Four of these on each drone, 200 a year, carry a lift motor and swing it from 7° back to 103° forward about a cross axis, outdoors. From that axis and the middle of its length, z toward the propeller: the motor's base needs a flat at z 30 with four M3 screws on a 25 mm circle, and pulls, or at the drone's two rear corners pushes, with 29 N and twists with 0.7 N m; on one side a servo arm lies at y -24 to -27.5, 12 mm wide at the axis and 7 mm at its M3 tip thread 24 mm out, and stalls at 2.45 N m; on the other a flanged 4 x 10 x 4 mm bearing starts at y 25.5. The fixed pod between them is 25 mm to each side and reaches z 10, with three 2.4 mm motor leads above it that must pass the motor's seat, and its rear wall stands 20 mm behind the axis up to z 15.

A bridge over the pod answers this: two cheeks 5.3 mm thick, 51.4 mm apart inside, under a 6 mm plate. That leaves 0.7 mm beside the pod. The cheeks' lower ends are round, with a 13 mm radius, so they swing clear of the wall 20 mm behind.

PA12 powder printing suits 200 a year and these undercuts. It is built with the axis upright, so the bearing's bore comes out round and the cheeks bend along the layers; the bore is then reamed.

The servo arm lies 1.8 mm deep in a slot in one cheek. Its tip screw takes 2.45 / 0.024 = 102 N, which presses the 2.5 mm of nylon round it with 14 MPa. Thrust bends the plate, at its narrowest across the middle, to about 3 MPa.

Warm nylon creeps under screw heads, so the four motor holes are 5 mm wide for brass limiters. A slot open to the rear lets the leads be laid in with their plugs on.

CAD program (CadQuery, mm):

```python
"""Cradle."""

import cadquery as cq

M3_CLOSE = 3.1
M3_FREE = 3.4
M3_HEAD = 6.2
PLAY = 0.3  # across the servo's arm in its slot; the limiters' heads have it on each side
ARM_W, ARM_TIP, ARM_L, ARM_Y, ARM_SCREW_L = 12, 7, 24, (-27.5, -24), 6  # 25-tooth arm, tapped M3 at its tip
CHEEK_IN, CHEEK_OUT, CHEEK_R, CHEEK_TOP = 25.7, 31, 13, 17
CHEEK_BAND = (18, 0.8)  # from this height the cradle's head stands proud of the cheeks
PLATE_Z, PLATE_L, RECESS_D, RECESS = (24, 30), 45, 11, 1.3
BEARING_Y, BEARING, BEARING_FLANGE = 25.5, (4, 10, 4), (11.6, 0.8)  # MF104ZZ
LEAD_X = -14
LEAD_D = 2.4
LEAD_PITCH = 2.7
MOTOR_PCD = 25
MOTOR_GRIP = 4.5
LIMITER_D = 5
LIMITER_HEAD = (8, 0.8)


def along_y(d, y0, y1, x=0.0, z=0.0):
    return cq.Workplane("XZ", origin=(x, y0, z)).circle(d / 2).extrude(y0 - y1)


def arm_blade(grow=0.0):
    """The flat of a tilt servo's arm, or the pocket for it."""
    root, tip = ARM_W / 2 + grow, ARM_TIP / 2 + grow
    depth = ARM_Y[0] - ARM_Y[1] - 2 * grow
    return (
        cq.Workplane("XZ", origin=(0, ARM_Y[0], 0))
        .circle(root)
        .extrude(depth)
        .polyline([(root, 0), (tip, ARM_L), (-tip, ARM_L), (-root, 0)])
        .close()
        .extrude(depth)
        .moveTo(0, ARM_L)
        .circle(tip)
        .extrude(depth)
    )


(low, top), (band, proud) = PLATE_Z, CHEEK_BAND

cheeks = (
    cq.Workplane("XZ")
    .moveTo(CHEEK_R, 0)
    .lineTo(CHEEK_TOP, band)
    .lineTo(-CHEEK_TOP, band)
    .lineTo(-CHEEK_R, 0)
    .threePointArc((0, -CHEEK_R), (CHEEK_R, 0))
    .close()
    .extrude(CHEEK_OUT, both=True)
)
head = (
    cq.Workplane("XZ")
    .polyline([
        (CHEEK_TOP, band), (PLATE_L / 2, low + 1), (PLATE_L / 2, top),
        (-PLATE_L / 2, top), (-PLATE_L / 2, low + 1), (-CHEEK_TOP, band),
    ])
    .close()
    .extrude(CHEEK_OUT + proud, both=True)
)
gap = (
    cq.Workplane("XY")
    .box(2 * PLATE_L, 2 * CHEEK_IN, 60)
    .edges("|X")
    .fillet(2.5)
    .translate((0, 0, low - 30))
)
cradle = cheeks.union(head).cut(gap)

# the servo's arm slides in from the cheek's end
arm_entry = (
    cq.Workplane("XY", origin=(0, ARM_Y[0], -CHEEK_R - 1))
    .box(ARM_W + PLAY, ARM_Y[1] - ARM_Y[0], CHEEK_R + 1, centered=(True, False, False))
)
cradle = cradle.cut(arm_blade(PLAY / 2)).cut(arm_entry)

# the screw in its tip takes the torque
cradle = (
    cradle
    .cut(along_y(M3_CLOSE, -CHEEK_OUT - proud, ARM_Y[0], z=ARM_L))
    .cut(along_y(M3_HEAD, -CHEEK_OUT - proud, ARM_Y[1] - ARM_SCREW_L, z=ARM_L))
)

cradle = (
    cradle
    .cut(along_y(M3_FREE, -CHEEK_OUT, 0))
    .cut(along_y(RECESS_D, -CHEEK_OUT, RECESS - CHEEK_OUT))
    .cut(along_y(BEARING[1], 0, CHEEK_OUT))
    .cut(along_y(BEARING_FLANGE[0] + 0.4, BEARING_Y + BEARING[2] - BEARING_FLANGE[1], CHEEK_OUT))
)

motor_pitch = MOTOR_PCD / 2**0.5
cradle = (
    cradle
    .copyWorkplane(cq.Workplane(cq.Plane((0, 0, low), (1, 0, 0), (0, 0, -1))))
    .rarray(motor_pitch, motor_pitch, 2, 2)
    .cboreHole(LIMITER_D, LIMITER_HEAD[0] + 2 * PLAY, top - low - MOTOR_GRIP + LIMITER_HEAD[1], top - low)
)
cradle = cradle.cut(cq.Workplane("XY", origin=(0, 0, low)).circle(8 / 2).extrude(top - low))

# the leads are laid in from behind
lead_end = LEAD_X + 1.7 * LEAD_PITCH
lead_slot = (
    cq.Workplane("XY", origin=(-PLATE_L, 0, low - 1))
    .box(lead_end + PLATE_L, LEAD_D + 0.8, top - low + 1, centered=(False, True, False))
    .edges("|Z")
    .fillet(LEAD_D / 2)
)
result = cradle.cut(lead_slot)
```
